This bracket stands on an acrylic base plate, holds a roller post and carries the drive of a turning ring. Datum: foot centre on the plate, x outward, z up.

Plate: reamed 7 mm holes at x 0 and −30; M4 clearance holes at y ±15. Post: 8.95 mm spigot at x 55, on a 20 mm seat at z 84.5; its bolt's 15 mm washer bears at z 73. Pinion at x −18: bearings 21 × 5 from z 71 and 26 × 5 from z 83.5, the upper slipping in from above; the gear starts at z 89.5. Servo below it: 20 mm wide, y −10 to 30.5, top z 68.3; tabs' top z 63.8, screws at x −23 and −13, y −13.75 and 34.25. Stop pin: 6 mm, x 7, z 72 to 100. M5 switch, 25 mm long: x 12.1, y 34, top z 88.5.

Gear load: 143 N along y at x −6, z 96. At the end of the ring's travel the stop pin must bear the servo's stall: 428 N at the gear, and 388 N the other way on the pin at z 95. Indoors; 2 a year.

The gear pushes sideways 61 mm inward of the post, which is 143 × 0.061 = 8.7 N m of twist. An open-backed shell is weak in twist, so I close the back with a 2 mm wall and leave two 5 mm holes to empty the powder. Two pegs key the foot, the inner one under a 6 mm thick toe. Taken on the pegs alone, 30 mm apart, the twist is 290 N on each. At the stop the pin pushes back against the gear, so even the stall twists the bracket less: 428 × 0.061 − 388 × 0.048 = 7.5 N m. The pin sits 16.5 mm deep and is pushed 14.75 mm from the middle of its seat, so it presses 388 / (6 × 16.5) × (1 + 6 × 14.75 / 16.5) = 25 MPa on the mouth of its hole, about half of what printed PA12 bears.

With 2 a year and this many features in one body, PA12 powder printing is the obvious route. The accurate places are cut afterwards: both bearing seats, the 9 mm post hole, the stop pin's hole, reamed to 5.92 mm, and the pegs, milled to 6.9 mm. Printed at finished size, these faces would leave nothing to cut, and a print can be some 0.3 mm out, where the upper seat may have only 0.02 mm of play. So the program builds two bodies: `blank` is the one to print, with 0.5 mm of stock on each of these faces and on the floors under both bearings, and `result` is the bracket after cutting. The post's and the stop pin's holes are drilled to 0.2 mm under size before they are reamed.

The housing is 35 mm outside, which leaves 4.5 mm round the upper bearing. That seat is 0.02 mm loose, so the pinion drops in by hand; the lower one is a press fit. A solid block ties the housing and the stop pin into the boss that holds the post, so the load path between them is short. The servo hangs under a 7 mm cradle, and a side arm holds the switch.

CAD program (build123d, mm):

```python
"""Drive bracket. The rear bracket. Its housing takes the pinion's two bearings, next to the roller that takes the gears' thrust.
The iris servo hangs under it, free on the side of its lead. It also holds the stop pin and the home switch.
The gears twist it about its foot: so its back is closed, and two fitted pegs, one under a toe, key it to the base plate."""

from math import cos, radians, sin
from build123d import *

CLEAR = {2.2: 2.4, 3: 3.4, 4: 4.5, 5: 5.5, 6: 6.6}
BEARING = {"624": (4, 13, 5, 6.9), "695": (5, 13, 4, 7.6), "MR105": (5, 10, 4, 7), "6700": (10, 15, 4, 11.7),  # bore, outside, width, inner ring
           "6704": (20, 27, 4, 22.3), "6801": (12, 21, 5, 14.9), "6803": (17, 26, 5, 19.9)}
EDGE = 0.3  # lead-in on seats and shaft ends
PLASTIC_PRESS = 0.08
SLIP = 0.02  # the play of a bearing's seat that goes together by hand
STOCK = 0.5  # left on each face that is cut after printing
PILLAR_SEAT_D = 7
BASE_Z = 61
BASE_T = 5
DECK = BASE_Z + BASE_T
BRACKET_R, BRACKET_H, BRACKET_BACK, BRACKET_WALL, BOSS_D, BOSS_H = 135, 86, -7, 12, 26, 13
BRACKET_ROWS = [(0, 46, 8), (12, 41, 9), (30, 35, 12), (46, 31, 17), (58, 29, 24), (67, 28, 34), (73, 27, 47)]  # height, width, reach of the horn
BRACKET_ROOM = [(13, 33, 5.5), (30, 28, 8.5), (46, 24, 13.5), (58, 22, 20), (68, 21, 30), (76, 20, 41), (82.5, 20, 43)]
BRACKET_SCREW_Y, INSERT = 15, {3: (4, 4), 4: (5.6, 8)}  # an insert's hole and length
BRACKET_PEG_Y, PEG_D, PEG_H = 6, 4, 3  # the pegs of a plain bracket, which this one goes without; the diameter is their hole's
POST_R = 190
POST_SEATS = (9, 8)
SEAT_D = 20
SEAT_T = 2
SEAT_STEP = (11, 0.5)
ROLLER_Z = DECK + BRACKET_H + 1
RIM_Z = 160
RIM_H = 12
RING_T = 4
RING_Z = RIM_Z + RIM_H - RING_T
SERVO_W = 20
SERVO_ENDS = (-10, 30.5)
SERVO_H = 26
TAB_Z, TAB_T, TAB_OUT = 19, 2.5, 7
TAB_HOLES = [(x, y) for y in (-13.75, 34.25) for x in (-5, 5)]  # the standard 48 x 10 pattern
SERVO_BOSS = (13, 2)
HUB_Z = SERVO_H + SERVO_BOSS[1] + 0.2
PILOT_29 = 2.3
MODULE = 2
WHEEL_TEETH = 129
PINION_TEETH = 12
PINION_R = MODULE * (WHEEL_TEETH - PINION_TEETH) / 2
PINION_L = 31
SECTOR_SCREW_R = 151
SECTOR_T = 12
SECTOR_Z = RING_Z - SECTOR_T
HOME_ANGLE = 13
STOP_PIN_R = 142
STOP_PIN = (6, 28)
PINION_Z = RING_Z - 0.5 - PINION_L
DRIVE_Z, HOUSING_D, HOUSING_TOP, HOUSING_BORE, CRADLE_T, HOME_ARM_T = PINION_Z - HUB_Z, 35, SECTOR_Z - 1.5, 18, 7, 4
HOME_AT = (SECTOR_SCREW_R * cos(radians(HOME_ANGLE)) - PINION_R, SECTOR_SCREW_R * sin(radians(HOME_ANGLE)))
DRIVE_BACK_T, POWDER_HOLE_D, POWDER_HOLES = 2, 5, (17, 62)  # the wall that closes the drive bracket's back, and the heights of its two holes
TOE_L, TOE_T, TOE_W = 30, 6, (20, 12)  # the drive bracket's toe: from peg to peg, its height, its widths at root and end
DRIVE_PEGS, DRIVE_PEG_SEAT, DRIVE_PEG_PLAY, DRIVE_PEG_H, DRIVE_PEG_LEAD = (0, -TOE_L), PILLAR_SEAT_D, 0.1, 4.5, 0.5
UP = (Align.CENTER, Align.CENTER, Align.MIN)
DOWN = (Align.CENTER, Align.CENTER, Align.MAX)


def span(x, y, z):
    """A block between the given limits."""
    return Pos(x[0], y[0], z[0]) * Solid.make_box(x[1] - x[0], y[1] - y[0], z[1] - z[0])


def both(size):
    return -size / 2, size / 2


def horn_section(height, width, reach, back):
    """A level cut through the bracket: a flat back and a rounded nose."""
    side_x = min(BRACKET_BACK + BRACKET_WALL, reach - 3)
    with BuildSketch(Plane.XY.offset(height)) as cut:
        with BuildLine():
            Polyline((side_x, width / 2), (back, width / 2), (back, -width / 2), (side_x, -width / 2))
            Bezier((side_x, -width / 2), ((side_x + reach) / 2, -width / 2), (reach, -width / 4), (reach, 0))
            Bezier((reach, 0), (reach, width / 4), ((side_x + reach) / 2, width / 2), (side_x, width / 2))
        make_face()
    return cut.sketch


SEAT_Z = ROLLER_Z - SEAT_STEP[1] - SEAT_T


def make_bracket(pegged=True):
    """A flared wall whose outer face sweeps out into a horn under the post."""
    post_x = POST_R - BRACKET_R
    with BuildPart() as bracket:
        loft([horn_section(*row, BRACKET_BACK) for row in BRACKET_ROWS])
        with BuildSketch(Plane.XY.offset(BRACKET_H - BOSS_H)):
            with BuildLine():
                Polyline((post_x, BOSS_D / 2), (BRACKET_BACK, BOSS_D / 2 + 1), (BRACKET_BACK, -BOSS_D / 2 - 1), (post_x, -BOSS_D / 2))
                ThreePointArc((post_x, -BOSS_D / 2), (post_x + BOSS_D / 2, 0), (post_x, BOSS_D / 2))
            make_face()
        extrude(amount=BOSS_H)
        loft([horn_section(*row, BRACKET_BACK - 1) for row in BRACKET_ROOM], ruled=True, mode=Mode.SUBTRACT)
        with Locations((post_x, 0, BRACKET_H)):
            CounterBoreHole(POST_SEATS[0] / 2, SEAT_D / 2 + 0.3, DECK + BRACKET_H - SEAT_Z, depth=BOSS_H)
        if pegged:
            with Locations(*[(0, y) for y in both(2 * BRACKET_PEG_Y)]):
                Cylinder(PEG_D / 2 - 0.15, PEG_H, align=DOWN)
            chamfer(bracket.edges().group_by(Axis.Z)[0], 0.5)
        with Locations(*[(0, y) for y in both(2 * BRACKET_SCREW_Y)]):
            Cylinder(INSERT[4][0] / 2, INSERT[4][1] + 2, align=UP, mode=Mode.SUBTRACT)
    return bracket.part


STOP_PIN_Z = RING_Z - 2 - STOP_PIN[1]
CRADLE_Z, IRIS_TAB_TOP = DRIVE_Z + SERVO_H + 0.3, DRIVE_Z + TAB_Z + TAB_T
PINION_BEARINGS = {"6801": PINION_Z + 0.5, "6803": HOUSING_TOP - BEARING["6803"][2]}  # the heights at which they stand
HOUSING_SEATS = {"6801": BEARING["6801"][1] - PLASTIC_PRESS, "6803": BEARING["6803"][1] + SLIP}
TAIL_MOUTH, HOME_ARM_Z = PINION_BEARINGS["6801"] + BEARING["6801"][2] + 1, CRADLE_Z + CRADLE_T - HOME_ARM_T

axis, cradle, top = PINION_R - BRACKET_R, CRADLE_Z - DECK, HOUSING_TOP - DECK
near, far, home = SERVO_ENDS[0] - TAB_OUT - 1, SERVO_ENDS[1] + TAB_OUT + 1, (axis + HOME_AT[0], HOME_AT[1])
sides, pin_x = (axis - SERVO_W / 2, axis + SERVO_W / 2), STOP_PIN_R - BRACKET_R
with BuildPart() as bracket:
    add(make_bracket(pegged=False))
    edge = [(width / 2 + 1, height) for height, width, _ in BRACKET_ROOM]
    with BuildSketch(Plane.YZ.offset(BRACKET_BACK)):
        Polygon(*edge, *[(-y, z) for y, z in edge[::-1]], align=None)
        with Locations(*[(0, z) for z in POWDER_HOLES]):
            Circle(POWDER_HOLE_D / 2, mode=Mode.SUBTRACT)
    extrude(amount=DRIVE_BACK_T)
    with BuildSketch():
        Polygon(*[(BRACKET_BACK, y) for y in both(TOE_W[0])], *[(-TOE_L, -y) for y in both(TOE_W[1])], align=None)
        with Locations((-TOE_L, 0)):
            Circle(TOE_W[1] / 2)
    extrude(amount=TOE_T)
    with Locations(*[(x, 0) for x in DRIVE_PEGS]):
        Cylinder((DRIVE_PEG_SEAT - DRIVE_PEG_PLAY) / 2, DRIVE_PEG_H, align=DOWN)
    chamfer(bracket.edges().group_by(Axis.Z)[0], DRIVE_PEG_LEAD)
    with Locations((axis, 0, cradle)):
        Cone(HOUSING_D / 2 - 3, HOUSING_D / 2, CRADLE_T, align=UP)
    with Locations((axis, 0, top)):
        Cylinder(HOUSING_D / 2, top - cradle - CRADLE_T, align=DOWN)
    add(span((axis, pin_x), both(BOSS_D), (cradle + 1, BRACKET_H - 0.5)))
    add(span(sides, (near, far), (cradle, cradle + CRADLE_T)))
    for ends in ((near, SERVO_ENDS[0] - 0.3), (SERVO_ENDS[1] + 0.3, far)):
        add(span(sides, ends, (IRIS_TAB_TOP - DECK, cradle + CRADLE_T)))
    add(span((sides[1], home[0]), (2 * home[1] - far, far), (HOME_ARM_Z - DECK, HOME_ARM_Z + HOME_ARM_T - DECK)))
    with Locations((*home, HOME_ARM_Z + HOME_ARM_T - DECK)):
        Cylinder(far - home[1], HOME_ARM_T, align=DOWN)
        Hole(CLEAR[5] / 2, HOME_ARM_T)
    with Locations((pin_x, 0, top)):
        Cylinder(STOP_PIN[0] + 2, HOUSING_TOP - STOP_PIN_Z + 4.5, align=DOWN)
        Hole((STOP_PIN[0] - PLASTIC_PRESS) / 2, HOUSING_TOP - STOP_PIN_Z)
    with Locations((axis, 0, top)):
        Hole(HOUSING_BORE / 2, HOUSING_TOP - IRIS_TAB_TOP)
        Hole(BEARING["6801"][1] / 2 + 2 * EDGE, HOUSING_TOP - TAIL_MOUTH)
        for name, z in PINION_BEARINGS.items():
            Hole(HOUSING_SEATS[name] / 2, HOUSING_TOP - z)
    for name, mouth in (("6803", HOUSING_TOP), ("6801", TAIL_MOUTH)):
        with Locations((axis, 0, mouth - DECK)):
            Cone(BEARING[name][1] / 2 - EDGE, BEARING[name][1] / 2 + EDGE, 2 * EDGE, align=DOWN, mode=Mode.SUBTRACT)
    with Locations(*[(axis + x, y, IRIS_TAB_TOP - DECK) for x, y in TAB_HOLES]):
        Cylinder(PILOT_29 / 2, 7.6, align=UP, mode=Mode.SUBTRACT)

# The body to print: the bracket with stock in its seats and holes and round its pegs. The lead-ins are cut with them.
tail_z, upper_z = (PINION_BEARINGS[name] - DECK for name in ("6801", "6803"))
walls = [(axis, tail_z, TAIL_MOUTH - DECK, HOUSING_SEATS["6801"]), (axis, upper_z, top, HOUSING_SEATS["6803"]),  # place, bottom, top, finished diameter
         (POST_R - BRACKET_R, BRACKET_H - BOSS_H, SEAT_Z - DECK, POST_SEATS[0]), (pin_x, STOP_PIN_Z - DECK, top, STOP_PIN[0] - PLASTIC_PRESS)]
rings = [(x, z0, z1, d + 2 * STOCK, d - 2 * STOCK) for x, z0, z1, d in walls]
rings += [(axis, tail_z, tail_z + STOCK, HOUSING_SEATS["6801"], HOUSING_BORE),  # the floors under the bearings
          (axis, upper_z, upper_z + STOCK, HOUSING_SEATS["6803"], BEARING["6801"][1] + 4 * EDGE)]
with BuildPart() as blank:
    add(bracket.part)
    for x, z0, z1, outside, bore in rings:
        with BuildSketch(Plane.XY.offset(z0)), Locations((x, 0)):
            Circle(outside / 2)
            Circle(bore / 2, mode=Mode.SUBTRACT)
        extrude(amount=z1 - z0)
    with Locations(*[(x, 0) for x in DRIVE_PEGS]):
        Cylinder((DRIVE_PEG_SEAT - DRIVE_PEG_PLAY) / 2 + STOCK, DRIVE_PEG_H, align=DOWN)

# The bracket after cutting
result = bracket.part
```
